Wanted: the piece that joins a robot's two legs to its torso frame, 40 a year. Coordinates are from the robot's middle, y backward; the legs' tops and this part's underside share one level.

- Each leg ends in a flange of 52 x 92, centred at (±83.2, -30), with M8 threads 35 before and behind the centre. Cables come up through the centre in a bush that needs a 20 hole.
- Two upright steel tubes, 25 square, stand on top at (±55, 35) and carry the torso.
- The trouser shell hangs below from four tapping screws of 2.9, at (±123, -35) and (±123, 24).

The shell leaves a room of 320 by 190, from y -108 to 82. The tubes bring down about 150 N of weight, which acts near y 0, and a 40 N push 340 mm higher up adds 14 N m fore and aft. Dry indoor use.

Everything meets at one level, so a flat plate does it: S235, 4 mm thick, laser-cut. The tubes are welded straight on, and the frame is powder coated afterwards.

The tubes stand behind the flanges, so the plate bends between the flange's rear edge at y 16 and the tube's centre at y 35. Each side takes 7 N m from the push and 75 N x 35 mm = 2.6 N m from the weight. Over a strip only 60 mm wide, 4 mm gives a section modulus of 160 mm³ and about 60 MPa, against a yield of 235.

The outline is 262 x 136 with rounded corners. It reaches out to the shell's screws and is cut back in front between the legs. The M8 holes are 9, which lets the legs settle before tightening. The 3.4 holes for the shell are drilled afterwards. A 50 hole in the middle and an 8 hole under each tube complete it.

The part in CadQuery (millimetres):

```python
"""Hip plate."""

import math
import cadquery as cq

SIDES = {1: "left", -1: "right"}
LEG_X = 127
LEG_LEAN = 3.3
COLUMN_Y = -30
HIP_Z = 760
FLANGE_BOLT = 35
HIP_T, HIP_PLATE = 4, ((0, -50, 0), (30, -50, 10), (55, -80, 10), (112, -80, 15), (131, -45, 15), (131, 36, 12), (80, 56, 15), (0, 56, 0))
HIP_SCREWS = [(s * 123, y) for s in SIDES for y in (-35, 24)]
SPINE_X = 55
SPINE_Y = 35
CLEAR = 3.4


def rounded(corners, thickness):
    """A plate with the corners (x, y, radius)."""
    plate = cq.Workplane("XY").polyline([c[:2] for c in corners]).close().extrude(thickness)
    for x, y, r in corners:
        if r:
            plate = plate.edges(cq.selectors.NearestToPointSelector((x, y, thickness / 2))).fillet(r)
    return plate


def both_halves(half):
    """All corners of an outline that is symmetric about x = 0."""
    side = [c for c in half if c[0]]
    return side + [(-x, y, r) for x, y, r in side[::-1]]


def column_x(z):
    return LEG_X - z * math.tan(math.radians(LEG_LEAN))


def hip_holes():
    x = column_x(HIP_Z)
    return [(s * x, COLUMN_Y + y, d) for s in SIDES for y, d in ((-FLANGE_BOLT, 9), (0, 20), (FLANGE_BOLT, 9))] + [(x, y, CLEAR) for x, y in HIP_SCREWS] + [(s * SPINE_X, SPINE_Y, 8) for s in SIDES] + [(0, 0, 50)]


holes = cq.Workplane("XY")
for x, y, d in hip_holes():
    holes = holes.moveTo(x, y).circle(d / 2)

result = rounded(both_halves(HIP_PLATE), HIP_T).cut(holes.extrude(HIP_T))
```
